The base of a bench-top wafer stage guides an air-borne carriage and carries a post, at 20 ±1 °C. From its near left corner at bench level (x, y back, z up), 40 mm air pads glide at z 70 along y 40 and 150, and 25 mm pads at y 0, z 32, x 212 to 636, on 10 µm films; magnets draw the carriage down (150 N) and sideways (200 N) to steel bars flush with these faces, 20 x 20 mm in the near top edge and 20 x 7.5 mm at y 183. M8 bolts hold the post at y 215 (x 505 and 545, z 20 and 46), M3 to M6 screws hold a motor track, stops, instruments and, on the back, a cable tray, limit magnets 5 mm wide and 2 mm high lie in the top at y 77, M8 bench bolts come at (120, 195), (580, 195) and (350, 20), two people lift all 53 kg, and 20 are needed a year.

A 10 µm air film needs very flat faces that stay flat. Granite laps well and grows about a third as much per degree as aluminium. The block is 650 x 215 x 69 mm, sawn, milled and lapped on its working faces. Left of x 212 the near side is stepped back 0.5 mm, because no pad runs there.

One rebate, 20.1 mm each way, in the near top edge takes a square bar that serves the magnets above it and beside it, with 0.1 mm for glue.

Granite holds no fine thread, so each screw gets a blind hole for a bonded steel insert. The three holes underneath are 23 mm deep for inserts 24 mm long, so the base stands 1 mm clear of the bench on three points and cannot rock. A recess at each end, 152 mm wide, 40 mm deep and 30 mm high, gives the hands a hold.

CAD program (OpenSCAD, mm):

```openscad
// Bed.

$fn = 96;

EPS = 0.01;
BOTH = [-1, 1];

INSERT_3 = [7, 12];  // diameter and length
INSERT_4 = [9, 13];
INSERT_6 = [12, 19];
INSERT_8 = [15, 24];
GLUE = 0.1;
SEAT_ROOM = 0.7;

BED_L = 650;
BED_W = 215;
BED_H = 70;
BED_FOOT = 1;
WAY_X = 212;
WAY_STEP = 0.5;
FEET = [[120, 195], [580, 195], [350, 20]];  // three proud M8 inserts to stand and bolt on

// lifting recesses
GRIP_L = 40;
GRIP_W = 152;
GRIP_H = 31;
GRIP_R = 25;

BAR_W = 20;
FAR_BAR_H = 7.5;
FAR_BAR_Y = 183;

// takes the limit magnets
GROOVE_Y = 77;
GROOVE_W = 5.5;
GROOVE_H = 2;

// y, width and depth
BED_GROOVES = [
    [BAR_W / 2, BAR_W + 2 * GLUE, BAR_W + GLUE],
    [FAR_BAR_Y, BAR_W + 2 * GLUE, FAR_BAR_H + GLUE],
    [GROOVE_Y, GROOVE_W, GROOVE_H]
];

TRACK_L = 99;
TRACK_W = 45;
POLE_PAIR = 16.5;
X_TRACK_X = 323;
X_TRACK_Y = 81;

AXIS_Y = 99;
CASE_X = 119.5;
BEAM_X = 490;

STOP_T = 12;
STOPS = [[196, 46, -90], [641, 103, 90]];  // x, y and turn

X_TRAY_Z = 1;


// A hole down from its mouth at the origin.
module hole(d, depth) {
    translate([0, 0, -depth])
        cylinder(d = d, h = depth + EPS);
}

module seat(insert) {
    hole(insert[0] + 2 * GLUE, insert[1] + SEAT_ROOM);
}

module grips() {
    for (x = [0, BED_L])
        translate([x, BED_W / 2, 0])
            linear_extrude(GRIP_H)
                offset(r = GRIP_R)
                    square([2 * (GRIP_L - GRIP_R), GRIP_W - 2 * GRIP_R], center = true);
}

module grooves() {
    for (g = BED_GROOVES)
        translate([-EPS, g[0] - g[1] / 2, BED_H - g[2]])
            cube([BED_L + 2 * EPS, g[1], g[2] + EPS]);
}

module track_seats() {
    for (i = [0 : 2], j = [1 : 2 : 5])
        translate([X_TRACK_X + i * TRACK_L + j * POLE_PAIR, X_TRACK_Y + TRACK_W - 5, BED_H])
            seat(INSERT_3);
}

module stop_seats() {
    for (stop = STOPS, s = BOTH)
        translate([stop[0], stop[1], BED_H])
            rotate([0, 0, stop[2]])
                translate([s * 13, STOP_T / 2, 0])
                    seat(INSERT_4);
}

module tray_seats() {
    for (x = [60, 175, 290])
        translate([x, BED_W, X_TRAY_Z + 18])
            rotate([-90, 0, 0])
                seat(INSERT_4);
}

module spacer_seats() {
    for (x = [-34, 30], s = BOTH)
        translate([CASE_X + x, AXIS_Y + s * 56, BED_H])
            seat(INSERT_6);
}

module riser_seats() {
    for (x = [15, 55], z = [20, 46])
        translate([BEAM_X + x, BED_W, z])
            rotate([-90, 0, 0])
                seat(INSERT_8);
}

module foot_seats() {
    for (p = FEET)
        translate([p[0], p[1], BED_FOOT])
            rotate([180, 0, 0])
                hole(INSERT_8[0] + 2 * GLUE, INSERT_8[1] - BED_FOOT);
}

module bed() {
    difference() {
        translate([0, 0, BED_FOOT])
            cube([BED_L, BED_W, BED_H - BED_FOOT]);
        // the near side is lapped only where the pads run
        translate([-EPS, -EPS, 0])
            cube([WAY_X + EPS, WAY_STEP + EPS, BED_H + EPS]);
        grips();
        grooves();
        track_seats();
        stop_seats();
        tray_seats();
        spacer_seats();
        riser_seats();
        foot_seats();
    }
}

bed();
```
